Job: the white panel over the right lower ribs of an animatronic bust. No screw may show. Make 3 a year.

The outer surface is the given torso skin. Positions are in mm to the figure's right of the centre line, then height above the pelvis bottom. The panel is held by a black rib cage behind it, which has three round cups, 9.6 mm across, at (48, 336), (52, 310) and (82, 332). Their floors lie about 13, 13 and 15 mm behind the skin and are 2.5 mm thick, with a clear hole for an M3 × 8 screw from behind.

Above, the breast panel's edge runs through (38, 359), (65, 353), (92, 357) and (116, 370). Toward the middle, a small breastbone plate has its edge from (23, 361) to (24, 321). At the side, the back cover begins 44 mm in front of the waist axis. Below, the waist is open. Loads are only handling and cleaning.

Because the surface is free-form and no mould will be made, the panel is sintered nylon, sanded and painted white. A 3 mm wall is stiff enough to handle and leaves something to sand.

Three 9 mm bosses reach back from the wall into the cups, with 0.3 mm round each, so they place the panel while the screws pull it in. Each boss has a 4 mm hole for an M3 threaded insert. The screw passes the 2.5 mm floor and has 5.5 mm left, enough for a 5 mm insert. The hole is 6.5 mm deep, so the tip stays clear.

The top edge follows the breast panel about 4 mm below it, and the side edge stops 3 mm short of the back cover. These gaps show as dark lines and hide small errors of print and paint. A small tab with a 2 mm eye hangs from the lower edge.

The model, in build123d:

```python
"""Right rib panel."""

import math
from bisect import bisect
from collections import namedtuple
from functools import cache
from itertools import accumulate
from build123d import *

TORSO_ROWS = [
    (255, 94, -70, -4, 58, 2.5, 2.3),
    (295, 102, -83, -4, 66, 2.6, 2.3),
    (340, 112, -91, -4, 75, 2.6, 2.3),
    (390, 122, -93, -4, 84, 2.6, 2.3),
    (435, 131, -90, -6, 90, 2.7, 2.3),
    (478, 137, -85, -14, 93, 3.0, 2.3),
    (510, 145, -80, -26, 93, 3.2, 2.3),
    (542, 159, -75, -30, 91, 3.0, 2.1),
    (575, 154, -68, -18, 87, 2.7, 2.1),
    (605, 134, -57, 0, 81, 2.6, 2.2),
    (628, 108, -39, 10, 74, 2.6, 2.3),
    (648, 78, -18, 16, 65, 2.5, 2.3),
    (668, 44, 2, 22, 54, 2.0, 2.0),
]
BREAST = (69, 420, 40, 9)  # x, z, how far it stands forward and outward
BREAST_REACH = (70, 68, 104, 56)  # inward, outward, up, down
COLLARBONE = (578, 0.22, 12, 5)  # z at the middle, rise per mm outward, half height, how far it stands out
SHELL = 3  # wall
SIDE_SEAM = (-47, -44)  # y where the front panels end and the back covers begin
RIB_PANEL = [[(31, 358), (45, 353), (65, 349), (92, 353), (118, 366)], (118, 292), (84, 292), (85, 280), (77, 280), (76, 293), (39, 294), (36, 335)]
SEAT_D = 9
SEAT_DEPTH = 10
HIDDEN_SEATS = {"Rib panel": [(48, 336), (52, 310), (82, 332)], "Xiphoid plate": [(12, 348)], "Sternum socket": [(0, 492), (0, 530)]}  # screwed from behind
X, Y, Z = Vector(1, 0, 0), Vector(0, 1, 0), Vector(0, 0, 1)
CUT = Mode.SUBTRACT


def sin(angle):
    return math.sin(math.radians(angle))


def cos(angle):
    return math.cos(math.radians(angle))


def aim(at, z, x=None):
    """A place at a point, with its z axis and, if it matters, its x axis."""
    return Plane(origin=at, x_dir=x, z_dir=z).location


def outline(points, radius=0):
    """A sketch through corner points and smooth curves, with its corners rounded; a third number is that corner's own radius."""
    runs = [p if isinstance(p, list) else [p[:2]] for p in points]
    with BuildSketch() as sketch:
        with BuildLine():
            for this, following in zip(runs, runs[1:] + runs[:1]):
                if len(this) > 1:
                    closed = this[0] == this[-1]
                    Spline(*this[:len(this) - closed], periodic=closed)
                if math.dist(this[-1], following[0]) > 1e-6:
                    Line(this[-1], following[0])
        make_face()
        for corner in (p for p in points if isinstance(p, tuple) and (radius or len(p) > 2)):
            fillet(sketch.vertices().sort_by_distance((*corner[:2], 0))[0], corner[2] if len(corner) > 2 else radius)
    return sketch.sketch


def prism(axis, points, start, end, mode=Mode.ADD, radius=0):
    """Extrudes an outline along x, y or z, from start to end."""
    plane, direction = {"x": (Plane.YZ.offset(start), X), "y": (Plane.XZ.offset(-start), Y), "z": (Plane.XY.offset(start), Z)}[axis]
    extrude(plane * outline(points, radius), amount=end - start, dir=direction, mode=mode)


def rounds(points, along, d, length, mode=Mode.ADD):
    """Bosses or holes that start at the points."""
    with Locations(*[aim(p, along) for p in points]):
        Cylinder(d / 2, length, align=(Align.CENTER, Align.CENTER, Align.MIN), mode=mode)


def smooth(knots, rows):
    """A natural cubic spline through rows of numbers; it gives the row at any place between the knots."""
    steps = [b - a for a, b in zip(knots, knots[1:])]
    bends = [[0.0] * len(rows[0]) for _ in rows]
    for _ in range(30):
        for k in range(1, len(rows) - 1):
            g, h = steps[k - 1], steps[k]
            bends[k] = [(6 * ((c - b) / h - (b - a) / g) - g * p - h * q) / (2 * (g + h)) for a, b, c, p, q in zip(*rows[k - 1:k + 2], bends[k - 1], bends[k + 1])]

    def row(s):
        k = min(max(bisect(knots, s) - 1, 0), len(steps) - 1)
        t = min(max((s - knots[k]) / steps[k], 0), 1)
        u = 1 - t
        return [u * a + t * b + ((u ** 3 - u) * p + (t ** 3 - t) * q) * steps[k] ** 2 / 6 for a, b, p, q in zip(rows[k], rows[k + 1], bends[k], bends[k + 1])]
    return row


def run(rows):
    """Each row's distance from the first, along the skin."""
    return [0, *accumulate(math.hypot(b[0] - a[0], b[1] - a[1], b[2] - a[2]) for a, b in zip(rows, rows[1:]))]


TORSO = smooth(run(TORSO_ROWS), TORSO_ROWS)


def on_section(row, angle):
    """The point of a row's section at this angle from the front."""
    z, half, front, widest, back, full_front, full_back = row
    depth, n = (widest - front, full_front) if cos(angle) > 0 else (back - widest, full_back)
    r = (abs(sin(angle)) ** n + abs(cos(angle)) ** n) ** (-1 / n)
    return half * r * sin(angle), widest - depth * r * cos(angle), z


def fade(t):
    """0 below 0, 1 above 1, and a soft step between."""
    t = min(max(t, 0), 1)
    return t ** 3 * (10 - 15 * t + 6 * t * t)


def torso_point(angle, s):
    x, y, z = on_section(TORSO(s), angle)
    dx, dz = math.hypot(x, 4) - BREAST[0], z - BREAST[1]
    inward, outward, up, down = BREAST_REACH
    dome = 1 - (dx / (inward + (outward - inward) * fade(0.5 + dx / 90))) ** 2 - (dz / (down + (up - down) * fade(0.35 + dz / 110))) ** 2
    crisp = 8 - 5 * fade(0.3 + dz / 90)  # it meets the chest in a fold below and in a long blend above
    dome = math.log1p(math.exp(crisp * dome)) / crisp * fade(0.2 + cos(angle) * 1.6)
    level, rise, half, height = COLLARBONE
    bone = height * math.exp(-((z - level - rise * math.hypot(x, 10)) / half) ** 2) * fade(cos(angle) * 2)
    return x + BREAST[3] * dome * x / BREAST[0], y - BREAST[2] * dome - bone, z


Skin = namedtuple("Skin", "point row length")
BODY = Skin(torso_point, TORSO, run(TORSO_ROWS)[-1])


def solve(rising, value, low, high):
    for _ in range(30):
        middle = (low + high) / 2
        low, high = (middle, high) if rising(middle) < value else (low, middle)
    return low


def level(skin, z):
    return solve(lambda s: skin.row(s)[0], z, 0, skin.length)


def normal(skin, angle, s):
    """Points out of the skin; it is taken over a few millimetres, so that an inner face doesn't fold under fine relief."""
    around = Vector(skin.point(angle + 2, s)) - Vector(skin.point(angle - 2, s))
    upward = Vector(skin.point(angle, min(s + 3, skin.length))) - Vector(skin.point(angle, max(s - 3, 0)))
    return around.cross(upward).normalized()


def tangent(skin, z, x=None, y=None, behind=False):
    """The plane that touches the skin at height z: at this x in front or behind, or at this y on the left."""
    s = level(skin, z)
    if x is None:
        angle = solve(lambda a: skin.point(a, s)[1], y, 40, 180)
    elif x == 0:  # on the centre line
        angle = 180 if behind else 0
    else:
        angle = solve(lambda a: skin.point(a, s)[0], x, *((270, 90) if behind else (-80, 80)))
    return Plane(skin.point(angle, s), z_dir=normal(skin, angle, s))


@cache
def wall(skin, angles, heights, depths, step):
    """A stretch of skin as a solid, between two depths under it; step is (degrees, mm) between its sections' points."""
    low, high = (level(skin, z) for z in heights)
    columns, rows = round((angles[1] - angles[0]) / step[0]), round((high - low) / step[1])
    grid = [[(angles[0] + (angles[1] - angles[0]) * i / columns, low + (high - low) * k / rows) for i in range(columns + 1)] for k in range(rows + 1)]
    grid = [[(Vector(skin.point(*p)), normal(skin, *p)) for p in line] for line in grid]
    outer, inner = (Face.make_surface_from_array_of_points([[p - n * depth for p, n in line] for line in grid], tol=0.08, min_deg=3) for depth in depths)
    return Solid(Shell([outer, inner, *(Face.make_surface_from_curves(a, b) for a, b in zip(outer.edges(), inner.edges()))])).fix()


def boss(touch, thickness, end, d, axis=Y, depth=0):
    """A boss from the middle of a wall, where the plane touches the skin, to the coordinate end along the axis."""
    foot = touch.origin + axis * (end - touch.origin.dot(axis))
    with BuildPart() as post:
        rounds([foot], touch.origin - foot, d, (touch.origin - foot).length + 20)
        rounds([touch.offset(-depth - thickness / 2).origin], touch.z_dir, 100, 50, CUT)
    return post.part


def seat(x, z):
    """Where a panel's boss bears on the rib cage."""
    return Vector(x, round(tangent(BODY, z, x).origin.Y + SEAT_DEPTH + abs(x) / 16), z)


def panel_bosses(points):
    add([boss(tangent(BODY, z, x), SHELL, seat(x, z).Y, SEAT_D) for x, z in points])


def insert_seats(points):
    rounds([seat(*p) for p in points], -Y, 4, 6.5, CUT)


def front_panel(points, heights, widest=100):
    """Cuts a left front panel from the skin."""
    add(wall(BODY, (-3, widest), heights, (0, SHELL), (2.5, 5)))
    prism("y", points, -160, SIDE_SEAM[0], Mode.INTERSECT)


@cache
def make_left_rib_panel():
    with BuildPart() as panel:
        front_panel(RIB_PANEL, (272, 374))
        panel_bosses(HIDDEN_SEATS["Rib panel"])
        insert_seats(HIDDEN_SEATS["Rib panel"])
        rounds([(80, SIDE_SEAM[0] + 5, 286)], -Y, 2, 30, CUT)  # eye in the tab
    return panel.part


part = make_left_rib_panel()

with BuildPart() as twin:
    mirror(part, about=Plane.YZ)

result = twin.part
```
